This case carries the motor and gears that turn a floor robot's brush roller with up to 0.12 N m, and it is fixed to the end of the roller's housing, 50,000 a year. From the roller's axis (rearward, up), an idler turns at (−5.8, 14.5), a reduction gear at (−12.1, 25.4) and the motor at (−26.8, 28.5), with tip diameters of 14.8 mm for the roller's gear, 18.8 and 24.7 mm; measured outward from the housing's end wall, the gears lie between 3.6 and 12.6 mm, and a wheel box stands at 15.3 mm. The roller's gear has an 11 mm journal that passes inward through a 14.4 mm notch in the wall, the motor has a 10 mm boss and M2.5 screws 16 mm apart, the housing offers upright 2.9 mm screws 5.4 mm inside the wall at (0, 30.5) and (27, 4.5), and a lid closes the gears in against dust.

Gear centres decide how well this drive runs, so motor, pins and journal all sit in one floor, 3 mm thick. The case is moulded in PBT with 30 % glass: the glass makes it stiff, and PBT takes up little moisture, so the centres stay put.

The wall follows the gears in four overlapping rounds, 1.6 mm thick at the foot, which keeps the case small beside the wheel box. Steel pins for idler and reduction gear are pressed into 1.98 mm holes, with 5 mm bosses that also serve as thrust faces.

A 14 mm boss passes through the notch and lengthens the journal's bearing to 4.8 mm, with a bore of 11.3 mm.

The mould opens along the roller's axis, while the fixing screws stand upright. Two feet with open slots take those screws without slides. The lid's screws enter through the floor, from the motor's side.

The model, in CadQuery:

```python
"""Roller gear case. x runs rearward, y up and z outward; the roller's axis lies at x 9.5, y 19.5, and the outer face of the housing's end wall at z 82.4."""

from math import atan2, cos, degrees, radians, sin, tan
import cadquery as cq

DRAFT = 0.6
WALL = 2.2
SMALL_CORNER = 0.8
CLEAR = 3.2
SMALL_CLEAR = 2.5
SHIFT = 0.35
GEAR_PIN = 2
PRESS = 0.02  # of a steel pin or shaft in a moulding
PINION = (0.5, 12, SHIFT)
FIRST = ((0.5, 48, -SHIFT), (0.6, 12, SHIFT))
IDLER = (0.6, 30, -SHIFT)
SOCKET_GEAR = (0.6, 22, SHIFT)
ROLLER_MOTOR = (27.7, 37.8, 10, 2, 2.3, 12, 16, 2.5)
ROLLER_AT = (9.5, 19.5)
CHAMBER = (-74.5, 80.6)
DRIVE_IN = 82.6
DRIVE_FLOOR = 85.6
DRIVE_RIM = 95.4
DRIVE_GEAR_X = 86
DRIVE_EARS, DRIVE_EAR_X = [(9.5, 50), (36.5, 24)], 77
DRIVE_LID_SCREWS = [(-7, 61.5), (-17, 30), (16.5, 44)]


def toward(point, length, angle):
    return (point[0] + length * cos(radians(angle)), point[1] + length * sin(radians(angle)))


def bearing(a, b):
    return degrees(atan2(b[1] - a[1], b[0] - a[0]))


def centres(a, b):
    return a[0] * (a[1] + b[1]) / 2


def tip_radius(gear):
    return gear[0] * (gear[1] / 2 + 1 + gear[2])


IDLER_AT = toward(ROLLER_AT, centres(IDLER, SOCKET_GEAR), 112)
REDUCER_AT = toward(IDLER_AT, centres(IDLER, FIRST[1]), 120)
ROLLER_MOTOR_AT = toward(REDUCER_AT, centres(PINION, FIRST[0]), 168)


def motor_screws(motor, at, line):
    """Both face screws, square to the line toward the first gear."""
    return [toward(at, motor[6] / 2, line + turn) for turn in (90, -90)]


ROLLER_MOTOR_SCREWS = motor_screws(ROLLER_MOTOR, ROLLER_MOTOR_AT, bearing(ROLLER_MOTOR_AT, REDUCER_AT))


def rods(points, diameter, z0, z1):
    return cq.Workplane("XY", origin=(0, 0, z0)).pushPoints(points).circle(diameter / 2).extrude(z1 - z0)


def post(at, diameter, z0, z1, draft=DRAFT):
    """A round boss or core pin that narrows from z0 to z1."""
    height = z1 - z0
    cone = cq.Solid.makeCone(diameter / 2, diameter / 2 - height * tan(radians(draft)), height, cq.Vector(*at, z0))
    return cq.Workplane(obj=cone)


def bore(at, diameter, mouth, bottom):
    """A pin's or bush's hole with its lead-in."""
    lead = 0.3 if bottom > mouth else -0.3
    return (
        cq.Workplane("XZ", origin=(*at, 0))
        .polyline([(0, mouth), (diameter / 2 + 0.3, mouth), (diameter / 2, mouth + lead), (diameter / 2, bottom), (0, bottom)])
        .close()
        .revolve(360, (0, 0, 0), (0, 1, 0))
    )


def fork_ear(y, z, root, screw, tip, half, thickness):
    """A foot drawn along the pull from its root, with an open slot for an upright screw."""
    ear = (
        cq.Workplane(cq.Plane((y, z + thickness / 2, root), (1, 0, 0), (0, 0, -1)))
        .rect(2 * half, thickness)
        .extrude(root - tip, taper=DRAFT)
    )
    gap = (
        cq.Workplane("XZ", origin=(y, z + 4, 0))
        .moveTo(-CLEAR / 2, screw)
        .threePointArc((0, screw + CLEAR / 2), (CLEAR / 2, screw))
        .lineTo(CLEAR / 2 + 0.2, tip - 1)
        .lineTo(-CLEAR / 2 - 0.2, tip - 1)
        .close()
        .extrude(5)
    )
    return ear.cut(gap)


DRIVE_LOBES = [(ROLLER_AT, tip_radius(SOCKET_GEAR) + 0.4), (IDLER_AT, tip_radius(IDLER) + 0.6), (REDUCER_AT, tip_radius(FIRST[0]) + 0.6), (ROLLER_MOTOR_AT, 11.2)]

(top_y, top_z), (rear_y, rear_z) = DRIVE_EARS
outline = [(-19, 27), (6, 22), (rear_y + 4, 22), (rear_y + 4, 28), (top_y + 5, top_z + 4), (-6, 65.5), (-22, 55)]
case = (
    cq.Workplane("XY", origin=(0, 0, DRIVE_IN))
    .placeSketch(cq.Sketch().polygon([*outline, outline[0]]).vertices().fillet(2.5))
    .extrude(DRIVE_FLOOR - DRIVE_IN, taper=1)
)
for at, radius in DRIVE_LOBES:
    case = case.union(post(at, 2 * radius + 3.2, DRIVE_IN, DRIVE_RIM, 0.8))

# the feet of the lobes on the plate
case = (
    case.edges("%CIRCLE")
    .filter(lambda e: abs(e.Center().z - DRIVE_FLOOR) < 0.001 and e.radius() > 5)
    .fillet(SMALL_CORNER)
)
for at, radius in DRIVE_LOBES:
    case = case.cut(post(at, 2 * radius, DRIVE_FLOOR, DRIVE_RIM + 1, -0.8).faces("<Z").edges().fillet(SMALL_CORNER))

case = case.union(rods([ROLLER_AT], 14, CHAMBER[1] + 0.2, DRIVE_IN))
case = case.union(rods([IDLER_AT, REDUCER_AT], 5, DRIVE_IN + 1, DRIVE_GEAR_X - 0.1))
for y, z in DRIVE_EARS:
    case = case.union(fork_ear(y, z, DRIVE_IN + 0.5, DRIVE_EAR_X, DRIVE_EAR_X - 3.5, 3.6, WALL))

case = (
    case.cut(bore(ROLLER_AT, 11.3, DRIVE_FLOOR, CHAMBER[1]))
    .cut(rods([ROLLER_MOTOR_AT], ROLLER_MOTOR[2] + 0.1, DRIVE_IN, DRIVE_FLOOR))
    .cut(rods(ROLLER_MOTOR_SCREWS, 2.8, DRIVE_IN, DRIVE_FLOOR))
    .cut(rods(DRIVE_LID_SCREWS, SMALL_CLEAR, DRIVE_IN, DRIVE_FLOOR))
    .cut(rods([IDLER_AT, REDUCER_AT], GEAR_PIN - PRESS, DRIVE_IN, DRIVE_GEAR_X))
)

result = case
```
